A robot arm's elbow is worked from its turret by a push rod. The piece wanted here is the forearm link that the rod acts on.

- Elbow: turns on an M3 screw fixed in the upper arm.
- Wrist: 80 mm ahead of the elbow, turning on an M3 screw fixed in the hand.
- Push rod: acts 35 mm behind the elbow, on the same straight line. The rod has its own running hole and turns on an M3 screw that this link must hold firmly.
- With the servo stalled, the moment about the elbow can reach 0.3 N m, in the plane of the link. A second forearm helps to guide the hand but takes none of this moment.
- The pivots have 0.1 mm of end play, so the faces must be flat.
- Dry indoor use, 3,000 arms a year, one in each.

This is a lever with three holes in line, loaded in its own plane, so a flat strap on edge suits it. Laser-cut 3 mm acrylic gives flat faces and exact hole centres without tooling.

The strap is 8.5 mm wide. The moment peaks at the elbow, where the pivot hole also takes material, so a 12 mm boss surrounds that hole and runs into the strap with 2 mm radii. The highest stress is just beyond the boss: 281 N mm x 4.25 / 153.5 = about 8 MPa, far below what acrylic breaks at.

Hole sizes follow what turns. At elbow and wrist the link turns on its screw, so both holes are 3.2 mm. At the tail the rod turns and the screw must stay put, so that hole is 2.6 mm and the M3 screw cuts a tight thread in it. No nut is needed there.

There is also a 6 x 3 mm slot 48 mm ahead of the elbow.

The part in build123d (millimetres):

```python
"""Left forearm."""

import math
from build123d import *

T = 3
EYE = 3.2
PILOT = 2.6  # an M3 machine screw cuts its own thread in this hole, and the tight thread locks it
LINK, CRANK = 80, 35
FOREARM_W = 8.5
FOREARM_BOSS = 12
FOREARM_SLOT = (32, 6)  # from the wrist, length


def holes(places, d):
    with Locations(*places):
        Circle(d / 2, mode=Mode.SUBTRACT)


def strap(x0, x1, width):
    with Locations(((x0 + x1) / 2, 0)):
        SlotCenterToCenter(x1 - x0, width)


def blend(sketch, x, boss, radius):
    """Rounds the inside corners where a boss at x meets its bar."""
    fillet([v for v in sketch.vertices() if abs(math.hypot(v.X - x, v.Y) - boss / 2) < 0.01 and abs(v.Y) > 1], radius)


def forearm_slot():
    with Locations((LINK - FOREARM_SLOT[0], 0)):
        Rectangle(FOREARM_SLOT[1], T, mode=Mode.SUBTRACT)


with BuildPart() as part:
    with BuildSketch() as sketch:
        strap(-CRANK, LINK, FOREARM_W)
        Circle(FOREARM_BOSS / 2)
        blend(sketch, 0, FOREARM_BOSS, 2)
        holes([(0, 0), (LINK, 0)], EYE)
        holes([(-CRANK, 0)], PILOT)
        forearm_slot()
    extrude(amount=T)

result = part.part
```
